Our survey drone drops onto its belly at 7 m/s, several times a day, on grass and gravel. It weighs 4.5 kg. Design what it lands on.

Measure down from the underside of the flat floor, and x aft from the spinner tip. The floor runs from x 126 to 694 and is at most about 128 mm wide. The fuselage lines continue down into your part, less 1.2 mm for a trim band.

A camera 60 mm across travels through the floor at x 430. Stowed, its face is 29 mm down. Lowered, its axis is 89 mm down and must see the horizon. The feet of its lift stay 31.5 mm down at x 460, y ±31. Neither the stowed camera nor these feet may touch the ground in a landing.

Screw anchors 16 mm across stand 5 mm out of the floor at x 482, y ±46; x 523, y 4; and x 550, y 19. Rain must drain. Expect 300 a year.

The energy is 0.5 × 4.5 × 7² = 110 J. Spread over 36 mm of crush, that is 3.1 kN on average. The part is 81 mm deep, which keeps it 8 mm above the lowered camera's axis and leaves about 13 mm under the lift's feet after the crush.

Expanded polypropylene recovers after each landing. I take 60 g/l, moulded in one piece. A solid block would be too stiff to use its stroke, so four cells open at the top leave outer walls of about 12 mm and ribs of 14 mm between neighbouring cells. The walls do the crushing. The stroke is an estimate that a drop test must confirm.

The underside forms two humps with a gap about 30 mm high between them, so the lowered camera looks out between and below them. A well of about 74 mm passes the camera, with a hollow above it for the lift.

Pockets 18 mm wide and 7 deep clear the anchors. Tapered holes, about 4 mm at their narrowest, drain the hollows.

The part in FreeCAD (millimetres):

```python
"""Cushion. x runs aft from the spinner's tip, y to the right and z up; the floor's underside lies at z = 81."""

import math
import FreeCAD as App
import Part
from FreeCAD import Vector

HULL = [
    (43, 23, 127, 173, 150, 2, 2),
    (52, 27, 123, 177, 150, 2, 2),
    (80, 36, 106, 181, 146, 2.3, 2.2),
    (130, 51, 75, 186, 134, 2.8, 2.5),
    (200, 62, 43, 193, 118, 3.1, 2.6),
    (270, 66, 16, 197, 108, 3.3, 2.6),
    (345, 66, 0, 198, 104, 3.5, 2.6),
    (420, 66, -0.8, 195, 104, 3.8, 2.6),
    (505, 62, -1.1, 190, 104, 4, 2.6),
    (560, 55, 12, 186, 108, 4, 2.6),
    (620, 46, 40, 180, 116, 3.6, 2.5),
    (690, 36, 74, 172, 126, 3, 2.3),
    (775, 28, 98, 166, 134, 2.6, 2.2),
    (875, 22, 113, 163, 139, 2.5, 2.2),
    (1040, 17, 124, 161, 143, 2.6, 2.2),
    (1150, 15.5, 129, 161, 145, 2.6, 2.4),
    (1254, 14.5, 135, 160, 148, 2.6, 2.6),
]
HULL_DRAFT = 0.03  # spine and keel fall away from the seam by this slope
BOND = 0.18
BELLY_Z = 81
RIM_T = 1
CUSHION_GAP = [(325, -8), (358, 4, 12), (388, 32, 12), (470, 29, 12), (486, 5, 12), (510, -8)]  # x, z, radius
CUSHION_WALL, CUSHION_RIB, CUSHION_CELLS = 13, 14, [(175, 276), (290, 343), (502, 556), (570, 660)]  # crush cells
ANCHOR_POCKET_D, ANCHOR_POCKET_H = 18, 7  # in the cushion, under each floor anchor
WEEP_D, WEEP_HOLES = 4, (272, 336, 364, 506, 574)
MOUNT_SCREWS = [(523, 4), (550, 19)]  # of the tail servo's mount
FLOOR_ENDS = (126, 694)
CAMERA_X = 430
WELL_D = 75
CAGE_SCREW = (52, 46)


def smooth(rows, x):
    """The row at x, on curves that pass through the rows and never overshoot them."""
    def rate(i):
        return [(v - u) / (rows[i + 1][0] - rows[i][0]) for u, v in zip(rows[i], rows[i + 1])]

    def slope(i):
        if i in (0, len(rows) - 1):
            return rate(min(i, len(rows) - 2))
        return [2 * p * q / (p + q) if p * q > 0 else 0 for p, q in zip(rate(i - 1), rate(i))]

    k = min(max(sum(r[0] <= x for r in rows) - 1, 0), len(rows) - 2)
    h = rows[k + 1][0] - rows[k][0]
    t = (x - rows[k][0]) / h
    return [(1 + 2 * t) * (1 - t) ** 2 * a + t * (1 - t) ** 2 * h * p + t * t * (3 - 2 * t) * b + t * t * (t - 1) * h * q
            for a, b, p, q in zip(rows[k], rows[k + 1], slope(k), slope(k + 1))]


def curve(points):
    spline = Part.BSplineCurve()
    spline.interpolate(Points=points, Parameters=[float(i) for i in range(len(points))])
    return spline.toShape()


def hull_point(x, angle, wall=0.0):
    """A point on the right side, wall under the skin; angle runs from 0 at the keel to 180 at the spine."""
    row, ahead, behind = smooth(HULL, x), smooth(HULL, x - 1), smooth(HULL, x + 1)
    slant = [math.hypot(1, (b - a) / 2) for a, b in zip(ahead, behind)]
    half, mid = row[1] - wall * slant[1], row[4]
    high, n = (row[2] + wall * slant[2] - mid, row[6]) if angle < 90 else (row[3] - wall * slant[3] - mid, row[5])
    s, c = math.sin(math.radians(angle)), abs(math.cos(math.radians(angle)))
    f = (s ** n + c ** n) ** (-1 / n)
    return Vector(x, half * s * f, mid + c * f * (high - math.copysign(HULL_DRAFT * half, high) * s * f))


def hull(wall, start, end):
    """Fuselage and cushion as one smooth body, wall under the skin."""
    sections = []
    for x in [start, *(x for x in range(100, 900, 25) if start + 4 < x < end - 8), end]:
        side = [hull_point(x, 180 * k / 16, wall) for k in range(17)]
        sections.append(Part.Wire([curve(side), curve([Vector(p.x, -p.y, p.z) for p in side[::-1]])]))
    return Part.makeLoft(sections, True, False, False, 8)


def across(points):
    """An outline in x and z, carried across from y = -100 to 100; a point's third number rounds its corner."""
    corners = [Vector(p[0], -100, p[1]) for p in points]
    prism = Part.Face(Part.makePolygon([*corners, corners[0]])).extrude(Vector(0, 200, 0))
    for x, z, r in [p for p in points if len(p) > 2]:
        prism = prism.makeFillet(r, [e for e in prism.Edges if (e.CenterOfMass - Vector(x, 0, z)).Length < 1e-3])
    return prism


def cushion_block():
    """The cushion's outside, with the gap between its humps."""
    block = hull(RIM_T + BOND, 80, 750)
    block = block.common(across([(FLOOR_ENDS[0], -20), (FLOOR_ENDS[1], -20), (FLOOR_ENDS[1], BELLY_Z), (FLOOR_ENDS[0], BELLY_Z)]))
    return block.cut(across(CUSHION_GAP))


def cushion_hollows():
    """Crush cells with their weep holes, the camera's well and pockets for the floor's anchors, open at the top."""
    front, rear = CUSHION_CELLS[1][1] + CUSHION_RIB, CUSHION_CELLS[2][0] - CUSHION_RIB
    cells = [across([(a + 2, 0), (b - 2, 0), (b, BELLY_Z + 5), (a, BELLY_Z + 5)]) for a, b in CUSHION_CELLS]
    well = across([(front + 1, 37), (rear - 1, 37), (rear, BELLY_Z + 5), (front, BELLY_Z + 5)])
    hollows = well.multiFuse(cells).common(hull(CUSHION_WALL, 155, 670))
    cones = [Part.makeCone(WELL_D / 2 - 1, WELL_D / 2, 35, Vector(CAMERA_X, 0, 10))]
    for x in WEEP_HOLES:
        cones.append(Part.makeCone(WEEP_D / 2, WEEP_D / 2 + 1, 50, Vector(x, 0, -5)))
    for x, y in anchor_places():
        base = Vector(x, y, BELLY_Z - ANCHOR_POCKET_H)
        pocket = Part.makeCone(ANCHOR_POCKET_D / 2, ANCHOR_POCKET_D / 2 + 0.5, ANCHOR_POCKET_H + 5, base)
        cones.append(pocket.rotated(base, Vector(0, 0, 1), 180))  # its seam edge falls inside the open cell
    return hollows.multiFuse(cones)


def anchor_places():
    return [*((CAMERA_X + CAGE_SCREW[0], side * CAGE_SCREW[1]) for side in (1, -1)), *MOUNT_SCREWS]


# expanded polypropylene of 60 g/l, whose walls crush about 36 mm in a 7 m/s landing
cushion = cushion_block().cut(cushion_hollows()).removeSplitter()

result = cushion
Part.show(result)
```
